Three valve casings, each 19.5 mm outside, stand parallel with their axes 23.5 mm apart. They need short ties between them so that the block stays true when it is silver-soldered and when the trumpet is knocked. Each gap has two ties, 48 mm apart along the casings, so we use four per trumpet and 12,000 a year.

Take the midpoint between two axes as datum; the casing walls are then 2 mm away on either side. The worst case, a 50 N knock on the bell's rim, gives each tie about 185 N along the casings and 90 N along its own length. Hands touch it, so it sees sweat and polish.

A plain round post does this: 6 mm C360 brass bar with both ends hollowed to a 19.5 mm cylinder. The hollows set the 23.5 mm spacing by themselves and give the silver solder a curved face instead of a line.

The post is 4 mm long on its centreline and nearly 5 mm at its sides. With both ends held, 185 N bends it by 185 x 2 = 370 N mm. Over 21.2 mm³ that is 17 MPa, and the 90 N adds 3 MPa, which brass softened by the torch still bears easily.

CAD program (FreeCAD, mm):

```python
"""Casing spacer.

The origin is on one casing's axis, 11.75 mm from the midpoint between the two; z runs along the post to the
other axis, y along the casings."""

import FreeCAD as App
import Part
from FreeCAD import Vector

SPACING = 23.5
CASING = 19.5
SPACER = 6

# The hollows that fit the spacer to the casing tubes
casings = [
    Part.makeCylinder(CASING / 2, 30, Vector(0, -15, z), Vector(0, 1, 0))
    for z in (0, SPACING)
]

result = Part.makeCylinder(SPACER / 2, SPACING).cut(casings)
Part.show(result)
```
